Under the front of a tool cabinet on wheels hangs a small anti-tip castor, and this part holds it. The castor is 98 mm high, has a 74 x 55 mm plate (74 along the cabinet's front) with four M6 bolts on 50 x 32 mm, and must hang 2 mm clear of the floor. The steel to fix to ends in one plane 155 mm above the floor: the lower edge of the front rim, and a cross channel whose two legs stand 22 and 132 mm behind the rim's outer face. The castor's plate may reach up to 25 mm ahead of that face. On a hump the wheel pushes up with 1,900 N. The shop floor is oily, the bolts go in from below, and 3,000 are needed a year.

The height follows from the castor: 155 - 98 - 2 = 55 mm. A channel open at the top, 74 mm wide to match the plate, puts two upright sides under the rim and both legs of the cross channel, so the 1,900 N goes up through sheet on edge. It is 165 mm long and starts 20 mm ahead of the rim, so it ends 13 mm behind the rear leg and can be welded there.

I use 2 mm DC01, laser cut and folded; 3,000 a year doesn't call for a die. The floor turns up into a nose that covers the front edges of the sides, and a lip at its top runs back 22 mm to the rim, which closes the front where feet and mops go. Four 6.6 mm holes take the castor's bolts, with nuts welded inside the channel.

The part in CadQuery (millimetres):

```python
"""Outrigger. The origin is on the small castor's swivel axis."""

import cadquery as cq

HEAVY = 2
M6_HOLE = 6.6
OUTRIGGER_W, OUTRIGGER_H, OUTRIGGER_L, OUTRIGGER_NOSE = 74, 55, 165, 20
SMALL_PLATE = (OUTRIGGER_W, 55)
SMALL_CENTRES = (50, 32)

nose = -SMALL_PLATE[1] / 2


def block(width, length, height, y, z):
    """Box centred on x, with its low corner at y and z."""
    return cq.Workplane("XY", origin=(0, y, z)).box(width, length, height, centered=(True, False, False))


# channel: the floor and the two sides
channel = (
    block(OUTRIGGER_W, OUTRIGGER_L - 2 * HEAVY, OUTRIGGER_H, nose + 2 * HEAVY, 0)
    .edges("|Y and <Z")
    .fillet(2 * HEAVY)
    .cut(
        block(OUTRIGGER_W - 2 * HEAVY, OUTRIGGER_L, OUTRIGGER_H, nose, HEAVY)
        .edges("|Y and <Z")
        .fillet(HEAVY)
    )
)

# nose: bent up from the floor and back over the top
front = (
    block(OUTRIGGER_W - 4 * HEAVY, OUTRIGGER_NOSE + HEAVY, OUTRIGGER_H, nose, 0)
    .edges("|X and <Y")
    .fillet(2 * HEAVY)
    .cut(
        block(OUTRIGGER_W, OUTRIGGER_L, OUTRIGGER_H - 2 * HEAVY, nose + HEAVY, HEAVY)
        .edges("|X and <Y")
        .fillet(HEAVY)
    )
)

# the nose covers the edges of the sides
cover = block(OUTRIGGER_W, HEAVY, OUTRIGGER_H - 6 * HEAVY, nose, 3 * HEAVY)

holes = cq.Workplane("XY").rarray(*SMALL_CENTRES, 2, 2).circle(M6_HOLE / 2).extrude(HEAVY)

result = channel.union(front).union(cover).cut(holes)
```
